The tiller of a walk-along truck tilts between two steel cheeks. This part is the axle that it tilts on.

- The cheeks' outer faces are 89.1 mm apart and their inner faces 70 mm. Both have a reamed 12 mm hole.
- Between them sits the tiller's hub, 69.4 mm long, with a 12 mm plain bush of 15 mm length at each end.
- The tiller swings through 85° by hand, many times a day.
- Someone who leans on the lowered tiller with 500 N loads this part with up to 8.5 kN, because the stop is close to the axis.
- It must not creep out sideways, and a fitter must be able to draw it with hand tools.
- Indoor use; 200 a year.

At 11.95 mm diameter the pin has 112 mm² at each of two sections, and 8.5 kN shears it with only 38 MPa. Bending decides, although hub and cheeks almost touch: from the middle of each bush to the middle of its cheek is 12.6 mm, and half the load on that lever makes 53 N m, or 320 MPa. Normalised C45 bar of this size may yield at 305 MPa, so the pin must be turned from quenched and tempered C45 (C45+QT), which yields at 430 MPa or more and leaves a factor of 1.3. It wears well in plain bushes.

The shank is 0.05 mm under the 12 mm bores, so it slides in by hand and still turns without rattle.

A head of 18 mm, 2.5 mm thick, stops it at one side. At the other, a 10 mm groove takes a standard E-clip, which a screwdriver pushes off; the pin then draws out towards its head. Head and groove are 89.6 mm apart, about half a millimetre more than the cheeks measure, so the clip always goes on and never clamps them.

It is turned in one clamping on the tailstock, parted off and faced.

The part in build123d (millimetres):

```python
"""Tiller pin."""

from math import atan2, cos, tan
from build123d import *

BREAK = 0.5


def length_of(steps):
    return sum(step[1] for step in steps)


TILLER_PIN = [(18, 2.5), (11.95, 89.6), (10, 1.3), (11.95, 2.5)], []


def turn_at(points, k):
    """The angle by which a polyline turns at its corner k, in radians, left positive."""
    a, b, c = (Vector(*points[(k + i) % len(points)][:2]) for i in (-1, 0, 1))
    return atan2((b - a).cross(c - b).Z, (b - a).dot(c - b))


def path(points, closed=True):
    """Lines through the points; a third number rounds that corner."""
    spots = []
    for k, p in enumerate(points):
        here = Vector(*p[:2])
        if len(p) > 2 and p[2] > 0:
            back, on = ((Vector(*points[(k + i) % len(points)][:2]) - here).normalized() for i in (-1, 1))
            half = abs(turn_at(points, k)) / 2
            spots.append((here + back * p[2] * tan(half), here + (back + on).normalized() * p[2] * (1 / cos(half) - 1), here + on * p[2] * tan(half)))
        else:
            spots.append((here,))
    edges = []
    for k, spot in enumerate(spots):
        if len(spot) == 3:
            edges.append(Edge.make_three_point_arc(*spot))
        following = spots[(k + 1) % len(spots)][0]
        if (closed or k + 1 < len(spots)) and (following - spot[-1]).length > 1e-6:
            edges.append(Edge.make_line(spot[-1], following))
    return edges


def area(points):
    face = Face(Wire(path(points)))
    return face if face.normal_at().Z > 0 else -face


def turned_line(steps, out, start=0):
    """(r, z) along the outside (1) or the bore (-1) of a turned piece, with lead-ins on its ends and shoulders but not at grooves or cones."""
    points, z = [], start
    for k, (diameter, length, *second) in enumerate(steps):
        r = diameter / 2
        for end, near, beyond, way in () if second else ((z, k - 1, k - 2, 1), (z + length, k + 1, k + 2, -1)):
            free = not 0 <= near < len(steps)
            lower = free or out * steps[near][0] < out * diameter - 2 * BREAK
            groove = not free and 0 <= beyond < len(steps) and out * steps[beyond][0] > out * steps[near][0]
            points += [(r - out * BREAK, end), (r, end + way * BREAK)][::way] if lower and not groove else [(r, end)]
        z += length
        points += [(d / 2, z) for d in second]
    return points


def half_section(outside, bore=(), start=0):
    inside = turned_line(bore, -1, start)[::-1] if bore else [(0, start + length_of(outside)), (0, start)]
    return Plane.XZ * area(turned_line(outside, 1, start) + inside)


with BuildPart() as part:
    revolve(half_section(*TILLER_PIN), Axis.Z)

result = part.part
```
